Sliding fork arms run on guide blocks that stand upside down to their rails, on top of a welded frame. Each block needs a seat on its beam.

Datum: the block's middle; x along the beam.
- The beam is a box tube 50 wide with a 4 mm wall, too thin to tap
- The block's steel body is 60 long and 70 wide. Four M6 x 25 screws pass down through its 14 mm flange, at x = ±22.5 and y = ±28.5
- Cast resin, 2 mm thick, lies between block and seat and has to be dammed while it sets
- Load: about 3 kN down or 1 kN up
- 320 a year

The block is wider than the beam, and its screws stand 3.5 outside the beam's sides. The seat therefore has to overhang, and the threads have to be in the overhang.

A laser-cut plate of mild steel, 90 x 74 x 10, is welded on top of the beam and tapped M6. It hangs over by 12 each side. The screws clear the tube's wall by half a millimetre, so nothing is drilled into the beam.

The thickness follows from the screw. Of its 25 mm, flange and resin take 16. The other 9 are thread, one and a half diameters, and the tip stays 1 inside the plate. An upward pull of 1 kN is then only 250 N a screw.

Round the resin the plate leaves 2 at the sides and 15 at the ends, where a dam can stand.

CAD program (FreeCAD, mm):

```python
"""Block pad."""

import FreeCAD as App
import Part
from FreeCAD import Vector


def grid(us, vs):
    return [(u, v) for u in us for v in vs]


def both(half):
    return (-half, half)


GUIDE_25 = {"screw": 6, "holes": grid(both(22.5), both(28.5))}  # ISO 12090 size 25
BLOCK_PAD = 10

size = (90, 74)
thickness = BLOCK_PAD
radius = 4
hole = GUIDE_25["screw"]
spots = GUIDE_25["holes"]

plate = Part.makeBox(size[0], size[1], thickness, Vector(-size[0] / 2, -size[1] / 2, 0))
corners = [e for e in plate.Edges if abs(e.CenterOfMass.z - thickness / 2) < 1e-6]
plate = plate.makeFillet(radius, corners)
plate = plate.cut([Part.makeCylinder(hole / 2, thickness, Vector(x, y, 0)) for x, y in spots])

result = plate
Part.show(result)
```
